A lift motor has to hang partly below the plate that supports it, since the hood's roof is only 19.6 mm above that plate. The motor is a NEMA 17, 42.3 mm square and 40 mm tall, shaft down, with a 22 mm pilot and M3 threads at ±15.5 mm; its plug sticks out 5 mm at the rear. Heights count from the plate's top face, positions from the shaft. The plate is 6 mm thick and ends 24 mm behind the shaft; it has a notch 56 mm wide, open at the rear, that starts 25 mm in front of the shaft. M4 threads are at 37 mm to each side and 14 mm to front and rear. A carriage below rises to 34 mm under the plate's top. The screw pulls down with up to 200 N. Dry, inside a hood; 120 pieces a year.

Standing on the plate, the 40 mm motor would go through the roof. I drop its seat 26 mm below the plate's top, so the motor ends 14 mm above the plate, 5.6 mm under the roof. The underside is at 28 mm, and the motor's screw heads still clear the carriage.

The shape is a hat section: a floor, two walls 47 mm apart, and flanges that lie on the plate. The pull presses the flanges onto the plate, so the M4 screws only locate them and hold the motor's torque. The ends are open, which lets the plug out at the rear. The notch sets the walls' distance: its edges stand 28 mm from the shaft. With walls 50 mm apart, the flanges' 2 mm inside bends would end at 29 mm, and the flanges would ride 0.27 mm high on those edges. At 47 mm the bends end at 27.5 mm, and the flanges lie flat. The floor is still flat to 21.5 mm, which seats the motor out to its edge at 21.15 mm.

In 2 mm S235 and 44 mm wide, the floor takes 100 N from each edge of the motor, 2.35 mm inside a wall: 235 N mm, or 8 MPa. The cradle is laser-cut with all its holes, flanges bent first and walls second. The flange holes are opened to 4.8 mm because four bends lie between them. Zinc plating protects it.

CAD program (FreeCAD, mm):

```python
"""Motor cradle. A hat section about the lift motor's seat; its flanges lie on the top plate."""

import math

import FreeCAD as App
import Part
from FreeCAD import Vector

SIDES = (1, -1)
CLEAR, WIDE = {3: 3.4, 4: 4.5, 5: 5.5}, {4: 4.8}  # wide where a bend lies between the holes
NEMA17_HOLES = 31
PILOT_D = 22
LIFT_MOTOR_HOLES = [(s * NEMA17_HOLES / 2, t * NEMA17_HOLES / 2) for s in SIDES for t in SIDES]
CRADLE = (47, 44)  # between the walls, whose upper bends must end inside the plate's notch
CRADLE_T = 2
CRADLE_DROP = 26
CRADLE_FLANGE = 20.5
CRADLE_HOLES = [(s * 37, t * 14) for s in SIDES for t in SIDES]


def holes(points, z, d, depth):
    """Holes down from points on a level face."""
    return [Part.makeCylinder(d / 2, depth, Vector(px, py, z - depth)) for px, py in points]


def outline(corners, radii):
    """A face with square corners and one radius for each corner, 0 where it stays sharp."""
    bends = []
    for i, (p, r) in enumerate(zip(corners, radii)):
        a = (corners[i - 1] - p).normalize()
        b = (corners[(i + 1) % len(corners)] - p).normalize()
        middle = p + (a + b) * (r * (1 - math.sqrt(0.5)))
        bends.append((p + a * r, middle, p + b * r))
    edges = []
    for r, bend, following in zip(radii, bends, bends[1:] + bends[:1]):
        if r:
            edges.append(Part.Arc(*bend).toShape())
        edges.append(Part.LineSegment(bend[2], following[0]).toShape())
    return Part.Face(Part.Wire(edges))


t, x, top = CRADLE_T, CRADLE[0] / 2, CRADLE_DROP + CRADLE_T
upper = [(x + CRADLE_FLANGE, top), (x, top), (x, 0), (-x, 0), (-x, top), (-x - CRADLE_FLANGE, top)]
lower = [
    (-x - CRADLE_FLANGE, top - t),
    (-x - t, top - t),
    (-x - t, -t),
    (x + t, -t),
    (x + t, top - t),
    (x + CRADLE_FLANGE, top - t),
]
corners = [Vector(px, -CRADLE[1] / 2, pz) for px, pz in upper + lower]
radii = [0, 2 * t, t, t, 2 * t, 0, 0, t, 2 * t, 2 * t, t, 0]  # the inside radius of each bend is t
cradle = outline(corners, radii).extrude(Vector(0, CRADLE[1], 0))

cradle = cradle.cut(
    holes([(0, 0)], 0, PILOT_D + 0.3, t)
    + holes(LIFT_MOTOR_HOLES, 0, CLEAR[3], t)
    + holes(CRADLE_HOLES, top, WIDE[4], t)
)

result = cradle
Part.show(result)
```
